- Two pressed levers form a hand-squeezed spring clamp, and this pin is their hinge. They swing about 22° on it in use.
- Distances run along the pin from the front lever face. Outer lever: cheeks at 0 to 2 and 46.6 to 48.6 mm. Inner lever: cheeks at 2.3 to 4.3 and 44.3 to 46.3 mm. All four holes are 4.2 mm.
- Between the inner cheeks lies a loose sleeve with a 4.2 mm bore, 39.4 mm long, which carries two torsion springs.
- Squeezed shut, the clamp has its levers pushed apart by about 240 N of spring force. The pin carries most of it, half at each end.
- A fitter pushes the pin in from the front while a jig holds the springs wound. It must then stay in without binding the levers.
- The clamp gets wet, is wiped with ethanol and goes through steam at 121 °C.
- Make 2,000 a year.

Each end takes at most 120 N over the 2.3 mm between cheek centres. On a 4 mm pin that is 276 / 6.28 = 44 MPa, well within 304 stainless, which also stands the steam. The 4.2 mm holes leave 0.1 mm a side for free turning.

The pin is cold headed from wire. Turning would start from bar as wide as the 6.5 mm head and cut away over 60% of it along a slender shank. A low domed head stops it at the front.

At the back, a turned groove takes a bought E-clip. The clip slides on from the side, so nothing has to be hammered while the springs are wound. The groove starts 49.1 mm from the head, leaving the levers at least 0.5 mm of end play. It is 3.2 mm across and lies outside the cheeks, where the pin carries no bending. The far end is chamfered to find the holes.

The model, in CadQuery:

```python
"""Hinge pin."""

import math
import cadquery as cq

EDGE = 0.3
CHEEK_W = 48.6
DOME_D = 6.5
DOME_H = 2
PIN_D = 4
PIN_TAIL = 1.5
CLIP_D = 3.2
CLIP_SLOT = 0.7
PIN_GRIP = CHEEK_W + 0.5


def make_dome(d):
    """A round head that stands on z = 0."""
    rise = DOME_H - EDGE
    radius = ((d / 2) ** 2 + rise**2) / (2 * rise)
    half_angle = math.asin(d / 2 / radius) / 2
    middle = (radius * math.sin(half_angle), DOME_H - radius * (1 - math.cos(half_angle)))
    return (
        cq.Workplane("XZ")
        .lineTo(d / 2, 0)
        .lineTo(d / 2, EDGE)
        .threePointArc(middle, (0, DOME_H))
        .close()
        .revolve(360, (0, 0, 0), (0, 1, 0))
    )


r, groove = PIN_D / 2, -PIN_GRIP - CLIP_SLOT
end = groove - PIN_TAIL
shank = (
    cq.Workplane("XZ")
    .polyline([
        (0, end),
        (r - EDGE, end),
        (r, end + EDGE),
        (r, groove),
        (CLIP_D / 2, groove),
        (CLIP_D / 2, -PIN_GRIP),
        (r, -PIN_GRIP),
        (r, 0),
        (0, 0),
    ])
    .close()
    .revolve(360, (0, 0, 0), (0, 1, 0))
)
head = make_dome(DOME_D)

result = shank.union(head)
```
